Two thin back sheets meet down the middle of a chest, and nothing behind the seam holds their edges. Design the piece that keeps them in line and covers the gap. 5,000 a year.

- The sheets are 3 mm thick plus lacquer, and their edges stand 1 mm either side of the centreline.
- Above and below the seam are rails 596 mm apart, with their rear faces level with the sheets' inner faces.
- One sheet is already screwed on when this piece goes in; the second sheet follows from the other side.
- No fasteners: once both sheets are fixed it must not drop out or slide down.
- Behind the sheets there are 15 mm to the wall. Indoors, no load beyond the sheets' own spring.

An H-section takes both edges at once. It has the same form all along, so I extrude it in PVC and saw it to length; 5,000 pieces come to about 3 km a year, enough for a die.

Web and flanges are all 1 mm, which lets the section cool evenly. The slots are 3.5 mm wide, half a millimetre more than the sheet, with room for lacquer. The section is 16 mm wide, so each sheet sits 7 mm deep in its slot and has 0.5 mm to the web.

At 595 mm long it fits between the rails with 0.5 mm at each end. Its inner flange stands 1.25 mm forward of the rails' rear faces, so the rails stop it from sliding up or down. The sheets hold it sideways.

CAD program (CadQuery, mm):

```python
"""Back strip."""

import cadquery as cq

SIDE_H = 820
LEG_H = 84
GLIDE_H = 3
BASE_Z = GLIDE_H + LEG_H
TOP_Z = GLIDE_H + SIDE_H
RAIL_W = 70
BACK_H = TOP_Z - BASE_Z
STRIP_W, STRIP_WALL, STRIP_GAP = 16, 1, 0.5
GROOVE_W = 3.5

length = BACK_H - 2 * (RAIL_W + STRIP_GAP)

grooves = (
    cq.Workplane("XY")
    .rarray(STRIP_W + STRIP_WALL, 1, 2, 1)
    .box(STRIP_W, GROOVE_W, length)
    .edges("|Z")
    .fillet(0.4)
)

strip = (
    cq.Workplane("XY")
    .box(STRIP_W, GROOVE_W + 2 * STRIP_WALL, length)
    .edges("|Z")
    .fillet(0.4)
    .cut(grooves)
)

result = strip
```
